This pulley drives the belt of a lift. Datum: the belt's middle plane, on the shaft's axis.

- Belt: AT20, 100 mm wide, wrapped over 180 degrees; 600 mm of travel a turn. Its teeth are 5 mm high and 10 mm wide at the tip.
- Torque: 490 Nm in a brake stop, at up to 80 rpm.
- Shaft: 60 mm. A keyless bush, 90 mm outside and 50 mm long, sits centred on the datum and goes in from the left.
- A hub with a 70 mm spigot is pressed in from the right, from 26 mm on.
- Side flanges, 195 mm across and 3 mm thick, are each held by four M6 screws on a 130 mm circle.
- The belt needs 2 mm of side room each way.
- The shop has no gear-cutting machine. 12 a year.

600 mm a turn at a 20 mm pitch means 30 teeth and a pitch radius of 95.5 mm. The torque puts 490 / 0.0955 = 5.1 kN on 15 meshing teeth, about 340 N each. C45 takes that easily, and blackening protects it without building up on the teeth.

The body is 104 mm wide, the belt plus its side room. Tips and bores are turned in one chucking, so they run true to each other. The 90 mm bore goes in from the left and ends at 25 mm, where the bush ends. From there a 70 mm bore takes the spigot.

With no hob, the gaps are milled. They are 4.65 mm deep, so the 5 mm belt teeth stand on the floors. The floors are 10.8 mm wide, which leaves 0.4 mm of play a side. Tips are rounded to 2.5 mm. The M6 holes are blind, with 15 mm of thread, and lie in the solid ring between bore and teeth.

The model, in build123d:

```python
"""Pulley. For an AT20 belt; a tooth gap looks toward -X. The shaft's axis is Z, with z = 0 in the belt's middle plane and the brief's left at -Z."""

import math
from build123d import *

BELT_PITCH = 20
CORD_LINE = 1.4
TOOTH_H = 5
FLANK = 25
TEETH, PULLEY_W = 30, 104
PITCH_R = TEETH * BELT_PITCH / math.tau
PULLEY_R = PITCH_R - CORD_LINE
ROOT_W, ROOT_DEPTH, ROOT_FILLET, TIP_FILLET = 10.8, 4.65, 1.5, 2.5  # the AT20 pulley's gap; the belt's teeth stand on its floor
ROOT_R = PULLEY_R - ROOT_DEPTH
RIM_PCD = 130
RIM_AT = [(RIM_PCD / 2 * math.cos(math.radians(a)), RIM_PCD / 2 * math.sin(math.radians(a))) for a in range(0, 360, 90)]
BUSH_D = 90
BUSH_L = 50
HUB_D = 70
UP = (Align.CENTER, Align.CENTER, Align.MIN)
DOWN = (Align.CENTER, Align.CENTER, Align.MAX)
CUT = Mode.SUBTRACT
X = (1, 0, 0)
Y = (0, 1, 0)
SIDES = (-1, 1)


def barrel(d, start, end, mode=Mode.ADD, on=Plane.XY, at=((0, 0),)):
    """Cylinders in the open part, square to a plane."""
    with Locations(*[on.location * Pos(u, v, start) for u, v in at]):
        Cylinder(d / 2, end - start, align=UP, mode=mode)


def blind_hole(d, core, depth, drilled, mouths):
    """Tapped or reamed blind holes in the open part; each mouth's Z points out of the metal."""
    point = core / 2 / math.tan(math.radians(59))
    with Locations(*mouths):
        Cylinder(d / 2, depth, align=DOWN, mode=CUT)
        Cylinder(core / 2, drilled, align=DOWN, mode=CUT)
        with Locations((0, 0, -drilled)):
            Cone(0, core / 2, point, align=DOWN, mode=CUT)


def rims(part, d, *levels):
    """The round edges of one diameter at these heights."""
    return [e for e in part.edges().filter_by(GeomType.CIRCLE)
            if abs(2 * e.radius - d) < 0.01 and any(abs(e.arc_center.Z - z) < 0.01 for z in levels)]


def aim(origin, z_dir, x_dir=None):
    """A place with the piece's Z, and X if it matters, along these directions."""
    return Location(Plane(origin, x_dir or (Y if abs(z_dir[0]) == 1 else X), z_dir))


RIM_THREAD, RIM_DRILL = 15, 19


def pulley_outline():
    """The AT20 teeth, with a gap about +X."""
    mouth = ROOT_W / 2 + TOOTH_H * math.tan(math.radians(FLANK))
    with BuildSketch() as outline:
        Circle(PULLEY_R)
        with PolarLocations(ROOT_R, TEETH):
            Polygon((0, -ROOT_W / 2), (TOOTH_H, -mouth), (TOOTH_H, mouth), (0, ROOT_W / 2), align=None, mode=CUT)
        fillet(outline.vertices().sort_by_distance((0, 0, 0))[2 * TEETH:], TIP_FILLET)
        fillet(outline.vertices().sort_by_distance((0, 0, 0))[:2 * TEETH], ROOT_FILLET)
    return outline.sketch


half, outline = PULLEY_W / 2, pulley_outline()
with BuildPart() as p:
    with BuildSketch(Plane.XY.offset(-half)):
        add(outline)
        Circle(HUB_D / 2, mode=CUT)
    extrude(amount=PULLEY_W)
    barrel(BUSH_D, -half, BUSH_L / 2, CUT)
    chamfer(rims(p, BUSH_D, -half) + rims(p, HUB_D, half), 1)
    blind_hole(6, 5, RIM_THREAD, RIM_DRILL, [aim((x, y, s * half), (0, 0, s)) for s in SIDES for x, y in RIM_AT])

result = p.part
```
